A welding robot's wire feeder needs a main body that joins its other panels. Origin: front end, mid-width, underside. Front and back walls, 224 mm wide and 186 high, close the ends of a box 196 mm long and take M3 screws 12 mm in from each end, at y −22 and 95 above and ±92 below. A bracket below has M6 bolts at x 78 and 138, y ±86. A partition with a 2.6 kg wire drive takes M3 screws at x 41 and 163, y −12, above and below. The door forms the −y side down to height 12, hinges on top along y −50, with M3 screws into the roof at x 37, 59, 137 and 159, y −39, and latches 4 mm behind a bottom edge. A gas valve (14 mm thread) passes the floor at (45, 84) and a power socket (22 mm) the +y side at x 20, height 32. The arm shakes it all at about 2 g amid spatter; 300 a year.

One strip of steel makes floor, far wall and roof, so the corners that carry load need no joint. At 300 a year it is laser-cut and bent from 1.5 mm DC01, with no tooling of its own.

The section is 230 mm wide and 189 high, which puts the end walls and partition between floor and roof and lets them brace both. The wire drive pulls with 2.6 kg × 2 g, about 50 N, shared by the partition's four screws.

On the door side the floor turns up in an 11 mm lip. It stiffens the free edge, and the latch catches behind it. The roof stops just short of the hinge line and leaves the near side open for threading wire.

Clinch nuts take the bracket's bolts and the hinges, since 1.5 mm is too thin to tap. Cut edges are brushed round before powder coating, because hands reach in here.

The part in CadQuery (millimetres):

```python
"""Feeder shell, drawn from the robot's elbow joint: the brief's origin lies at x -153, y 0, z 230."""

import cadquery as cq

CLEAR = {3: 3.4, 4: 4.5, 5: 5.5, 6: 6.6, 8: 9, 10: 11, 12: 13.5, 14: 15.5}


def grid(us, vs):
    return [(u, v) for u in us for v in vs]


def both(size, at=0):
    return at - size, at + size


FEEDER_X, FEEDER_HALF, FEEDER_Z, FEEDER_T = (-153, 43), 115, (230, 419), 1.5
DOOR_UNDER, HINGE_Y, HINGE_X, HINGE_LEAF = 242, -50, (-105, -5), 11
ROOF_R = 10
PARTITION_Y = -25
END_X = (FEEDER_X[0] + 12, FEEDER_X[1] - 12)
TOP_SCREWS, FLOOR_SCREWS = grid(END_X, (-22, 95)), grid(END_X, both(92))
PARTITION_SCREWS = grid((-112, 10), (PARTITION_Y + 13,))
FEEDER_BOLTS = grid((-75, -15), both(86))
CLINCH = {3: (4.2, 6.3, 1.5), 6: (8.75, 11, 4)}  # self-clinching nuts: hole, across, high
LEAF_SCREWS = [p for x in HINGE_X for p in grid(both(11, x), (HINGE_Y + HINGE_LEAF,))]
VALVE_AT = (-108, 84)
POWER_AT = (-133, 262)
POWER_M = 22

# The sheet's outer and inner faces, and the outer radii of its bends
floor, roof = FEEDER_Z
inner, floor_in, roof_in = FEEDER_HALF - FEEDER_T, floor + FEEDER_T, roof - FEEDER_T
bend, roof_bend = 2 * FEEDER_T, ROOF_R + FEEDER_T

sheet = (
    cq.Workplane("YZ", origin=(FEEDER_X[0], 0, 0))
    .moveTo(-FEEDER_HALF, DOOR_UNDER - 1)
    .lineTo(-FEEDER_HALF, floor + bend)
    .tangentArcPoint((-FEEDER_HALF + bend, floor), relative=False)
    .lineTo(FEEDER_HALF - bend, floor)
    .tangentArcPoint((FEEDER_HALF, floor + bend), relative=False)
    .lineTo(FEEDER_HALF, roof - roof_bend)
    .tangentArcPoint((FEEDER_HALF - roof_bend, roof), relative=False)
    .lineTo(HINGE_Y + 1, roof)
    .lineTo(HINGE_Y + 1, roof_in)
    .lineTo(inner - ROOF_R, roof_in)
    .tangentArcPoint((inner, roof_in - ROOF_R), relative=False)
    .lineTo(inner, floor_in + FEEDER_T)
    .tangentArcPoint((inner - FEEDER_T, floor_in), relative=False)
    .lineTo(-inner + FEEDER_T, floor_in)
    .tangentArcPoint((-inner, floor_in + FEEDER_T), relative=False)
    .lineTo(-inner, DOOR_UNDER - 1)
    .close()
    .extrude(FEEDER_X[1] - FEEDER_X[0])
)

# Floor
sheet = (
    sheet.copyWorkplane(cq.Workplane("XY", origin=(0, 0, floor_in)))
    .pushPoints(FLOOR_SCREWS + PARTITION_SCREWS)
    .hole(CLEAR[3], FEEDER_T)
    .pushPoints(FEEDER_BOLTS)
    .hole(CLINCH[6][0], FEEDER_T)
    .pushPoints([VALVE_AT])
    .hole(14.5, FEEDER_T)
)

# Back wall
sheet = (
    sheet.copyWorkplane(cq.Workplane("XZ", origin=(0, inner, 0)))
    .pushPoints([POWER_AT])
    .hole(POWER_M + 0.5, FEEDER_T)
)

# Roof
sheet = (
    sheet.copyWorkplane(cq.Workplane("XY", origin=(0, 0, roof)))
    .pushPoints(TOP_SCREWS + PARTITION_SCREWS)
    .hole(CLEAR[3], FEEDER_T)
    .pushPoints(LEAF_SCREWS)
    .hole(CLINCH[3][0], FEEDER_T)
)

result = sheet
```
